The upper housing of a robot needs a wall round its front and sides. Datum: the robot's vertical axis at the top of an equipment shelf; x to the side, y to the rear.

- The outside must line up with the body below, whose plan runs through (±295, 290), (±295, −275) and (±95, −360). The rear is closed by another panel.
- The shelf's edge lies 0.5 mm inside that outline.
- A sloping aluminium roof joins the wall 240 mm above the shelf.
- Four blocks on the shelf have faces at x = ±293, with M4 threads at y = ±140, 30 mm up. The whole housing must lift off once these are free.
- Roof, turret and camera weigh about 10 kg. Someone may lean on them with 150 N.
- Indoor, dry, in plain view.
- Make ten a year.

One strip can form all five faces, so there is no joint at the corners that people see. The wall is laser-cut from 2 mm 5052-H32, an alloy that folds at a radius equal to its thickness and welds to the roof and rear panel.

The blank is about 1,750 × 240 mm and has four bends: 67° where each side meets the swept face, and 23° on each side of the middle face. All four go the same way and run the full height, so they are plain press-brake folds.

The sheet's 2 mm thickness brings its inside to x = ±293, flat against the four blocks. The folded corners stiffen the wall under the roof; the long sides rely on the roof and rear panel welded to them.

Only four 4.5 mm holes are cut, low on the sides, where the screws are easy to reach and free the whole housing.

The model, in FreeCAD:

```python
"""Hood wall, where it stands on the robot: z = 0 is the ground under the wheels, and the shelf's top lies at z = 765."""

import FreeCAD as App
import Part
from FreeCAD import Vector
from math import radians, sin, tan

SKIN = 2
CLEAR = {3: 3.4, 4: 4.5, 5: 5.5, 6: 6.6, 8: 9, 10: 11}
Z = Vector(0, 0, 1)
HALF_W, FACET, FRONT, SWEEP = 295, 95, -360, 23
CORNER = FRONT + (HALF_W - FACET) * tan(radians(SWEEP))
REAR = 290
PLAN = [(-HALF_W, REAR), (-HALF_W, CORNER), (-FACET, FRONT), (FACET, FRONT), (HALF_W, CORNER), (HALF_W, REAR)]
SHELF_Z = 760
SHELF_T = 5
EAVES = 1005
SHELF_TOP = SHELF_Z + SHELF_T
POST = (20, 50)
POST_X = HALF_W - SKIN - POST[0] / 2
BLOCK_Y = 140
BLOCK_SCREW = 30
BLOCKS = [(sx * POST_X, sy * BLOCK_Y) for sx in (-1, 1) for sy in (-1, 1)]


def inset(line, by):
    """The line that runs that far to the left of these points."""
    out = []
    for k, p in enumerate(line):
        before = p - line[k - 1] if k else line[1] - p
        after = line[k + 1] - p if k < len(line) - 1 else before
        a, b = Z.cross(before).normalize(), Z.cross(after).normalize()
        out.append(p + (a + b) * (by / (1 + a.dot(b))))
    return out


def bent(points, t, z, r=None):
    """Section of a strip that is bent to the left at these points; the metal lies to their left."""
    r = r or t
    line = [Vector(x, y, z) for x, y in points]
    outline = line + inset(line, t)[::-1]
    bends = len(line) - 2
    radii = [0] + [r + t] * bends + [0, 0] + [r] * bends + [0]
    edges, start = [], outline[0]
    for k in range(1, len(outline)):
        corner, radius = outline[k], radii[k]
        if radius:
            u = (outline[k - 1] - corner).normalize()
            w = (outline[k + 1] - corner).normalize()
            half = u.getAngle(w) / 2
            a = corner + u * (radius / tan(half))
            b = corner + w * (radius / tan(half))
            middle = corner + (u + w).normalize() * (radius / sin(half) - radius)
            edges.append(Part.LineSegment(start, a).toShape())
            edges.append(Part.Arc(a, middle, b).toShape())
            start = b
        else:
            edges.append(Part.LineSegment(start, corner).toShape())
            start = corner
    edges.append(Part.LineSegment(start, outline[0]).toShape())
    return Part.Face(Part.Wire(edges))


def through_skin(places, d):
    """Drills that start outside the skin and go through it, against its normal."""
    return [Part.makeCylinder(d / 2, 3 * SKIN, at + normal * SKIN, normal * -1) for at, normal in places]


HOOD_SCREWS = [(Vector(x / POST_X * HALF_W, y, SHELF_TOP + BLOCK_SCREW), Vector(x / POST_X, 0, 0)) for x, y in BLOCKS]

part = bent(PLAN, SKIN, SHELF_TOP).extrude(Z * (EAVES - SHELF_TOP))
part = part.cut(through_skin(HOOD_SCREWS, CLEAR[4]))

result = part
Part.show(result)
```
